A camera mast on a patrol robot rises 600 mm out of a fixed column, which guides it and keeps it from turning. From the top of the foot plate, on which the column stands: two square blocks, 42 and 42.8 mm wide with corners rounded to 4 mm, slide inside it up to 709 mm; a guide bush, turned to fit the bore, closes it at 845 mm and is held from both sides by M3 screws 10 mm lower. Two M8 x 1 sensors look inward at 31 and 631 mm. A coiled lead, 82 mm wide inside, surrounds the column. When the robot brakes, the raised 4 kg of tube and head push sideways with 17 N, 800 mm above the column. Ten a year, used outdoors.

The blocks must slide without turning, so the column is square inside. Extruded square tube of 6061-T6 has that shape already; it is sawn to 845 mm, drilled and tapped, then welded to the foot plate. Rain can reach it while the head is raised, and 6061 withstands that bare.

A 50 × 3 mm tube has a nominal bore of 44 mm, which clears the 42.8 mm block. Across its corners it measures at most 71 mm, so the coiled lead passes freely. Strength is no issue: the push gives 17 N × 1.65 m = 28 N m at the foot, and over a section modulus of 8340 mm³ that is 3.4 MPa, low even for metal softened by welding.

Two 3.4 mm holes near the top pass the bush's screws. Both sensor holes are on one side; the 3 mm wall gives the fine M8 × 1 thread three turns, and a lock nut secures each sensor.

The model, in FreeCAD:

```python
"""Mast column. Heights are measured from the ground; the foot plate's top is at z = 519.35."""

import FreeCAD as App
import Part
from FreeCAD import Vector

LEFT = Vector(1, 0, 0)
THICK = 6.35
CLEAR = {2.2: 2.6, 2.5: 2.9, 3: 3.4, 4: 4.5, 5: 5.5, 6: 6.6, 8: 9, 10: 11}
PLATE_TOP = 513
STROKE = 600
COLUMN, COLUMN_WALL, COLUMN_TOP = 50, 3, 1364
FOOT_TOP = PLATE_TOP + THICK
COLUMN_BORE = COLUMN - 2 * COLUMN_WALL  # 43.1 to 44.9 as extruded
NUT_Z = 554
NUT_FLANGE = 8

BUSH_SCREWS = [(Vector(side * COLUMN / 2, 0, 1354), LEFT * side) for side in (1, -1)]
LIMIT_SENSORS = [(Vector(COLUMN / 2, 0, NUT_Z - NUT_FLANGE / 2 + rise), LEFT) for rise in (0, STROKE)]


def block(x0, x1, y0, y1, z0, z1):
    return Part.makeBox(x1 - x0, y1 - y0, z1 - z0, Vector(x0, y0, z0))


def rods(diameter, z0, z1, at):
    return [Part.makeCylinder(diameter / 2, z1 - z0, point + axis * z0, axis) for point, axis in at]


half, inner = COLUMN / 2, COLUMN_BORE / 2
part = block(-half, half, -half, half, FOOT_TOP, COLUMN_TOP)
part = part.cut(block(-inner, inner, -inner, inner, FOOT_TOP, COLUMN_TOP))
for hole in rods(CLEAR[3], -4, 0, BUSH_SCREWS) + rods(8, -4, 0, LIMIT_SENSORS):
    part = part.cut(hole)

result = part
Part.show(result)
```
